Please draw the link that bends the end joint of a robot hand's middle finger. It joins two 2.5 mm hardened pins and turns on both.

Take the first pin as datum, with the finger straight, x toward the tip and z toward the back. The second pin is then at (24.7, -8.7). Each pin sits in a slot 3.3 mm wide, and the link runs in the same plane.

The end joint's axis is at (23.1, -2.7). A spring coil, 7 mm in outside diameter, sits round it in the link's plane, and the link must not touch it anywhere between straight and 95° of bend. The straight finger is the tightest position. The middle joint's screw, 3 mm thick, crosses the same plane at (-4.9, -2.7), and the link must clear it too. At full bend its axis comes to 3.3 mm from the line between the pins, on the belly side.

The hardest squeeze, with the finger bent, pulls about 320 N through the link. It runs dry, indoors. One per hand, 200 a year.

The pins are 26.19 mm apart, and that length sets how far the fingertip follows, so the holes are reamed after laser cutting. They are 2.53 mm, 0.03 over the pins. The blank is flat 3 mm stainless sheet, which leaves 0.3 in the slot.

Strength is no issue: 320 N over the 7.4 mm² beside a hole is 43 MPa. The waist carries more, since near the tip its middle lies 0.8 mm off the line of pull and it bends: 320 / 9 + 320 × 0.8 / 4.5 = 92 MPa, under half of the 205 MPa at which 304 stainless yields. The coil decides the shape. Its underside comes to 1.6 mm from the line between the pins. A waist 3 mm wide and centred on that line would pass it by only 0.1. So the waist keeps its 3 mm but drifts 0.8 mm toward the belly as it nears the tip, and clears the coil by 0.9. The eyes keep a radius of 2.5; the one at the tip passes the coil by 0.2. Near the first pin the waist stays centred, and at full bend it passes the middle joint's screw by 0.2.

CAD program (OpenSCAD, mm):

```openscad
// Long second link. The first pin is the origin; x runs to the second pin, y toward the finger's back.

$fn = 96;
eps = 0.01;

PIN_D = 2.5;
RUN = 0.03;
LINK_T = 3;
LINK_EYE_R = 2.5;
LINK_WAIST = 3;
LONG = [44.5, 28];
// second link: on the first segment, on the fingertip
FIRST_PIN = [4.9, 2.7];
TIP_PIN = [1.6, -6];

function link_length(length, fixed_pin, driven_pin) =
    round(100 * norm([length, 0] + driven_pin - fixed_pin)) / 100;

function centre(c) = [c[0], c[1]];

// Direction of the outward normal on the tangent from circle a to circle b.
function out(a, b) =
    let (step = centre(b) - centre(a))
    atan2(step[1], step[0]) - acos((a[2] - b[2]) / norm(step));

function wrap(angle) = (angle % 360 + 360) % 360;

// An outline that runs counter-clockwise round circles [u, v, r]; r < 0 is a hollow.
module lobes(circles) {
    n = len(circles);
    polygon([
        for (i = [0 : n - 1])
            let (
                c = circles[i],
                r = c[2],
                way = sign(r),
                arrive = out(circles[(i + n - 1) % n], c),
                leave = out(c, circles[(i + 1) % n]),
                turn = wrap(way * (leave - arrive)),
                steps = max(1, ceil(turn * $fn / 360))
            )
            for (k = [0 : steps])
                let (a = arrive + way * turn * k / steps)
                centre(c) + r * [cos(a), sin(a)]
    ]);
}

length = link_length(LONG[1], FIRST_PIN, TIP_PIN);
aside = 0.8;

neck = LINK_EYE_R + 0.8;
hollow = LINK_WAIST / 2 + 1.5;

difference() {
    linear_extrude(LINK_T)
        lobes([
            [0, 0, LINK_EYE_R],
            [neck, -hollow, -1.5],
            [length, 0, LINK_EYE_R],
            [length - neck - 0.5, hollow - aside, -1.5],
            [neck, hollow, -1.5]
        ]);
    for (x = [0, length])
        translate([x, 0, -eps])
            cylinder(d = PIN_D + RUN, h = LINK_T + 2 * eps);
}
```
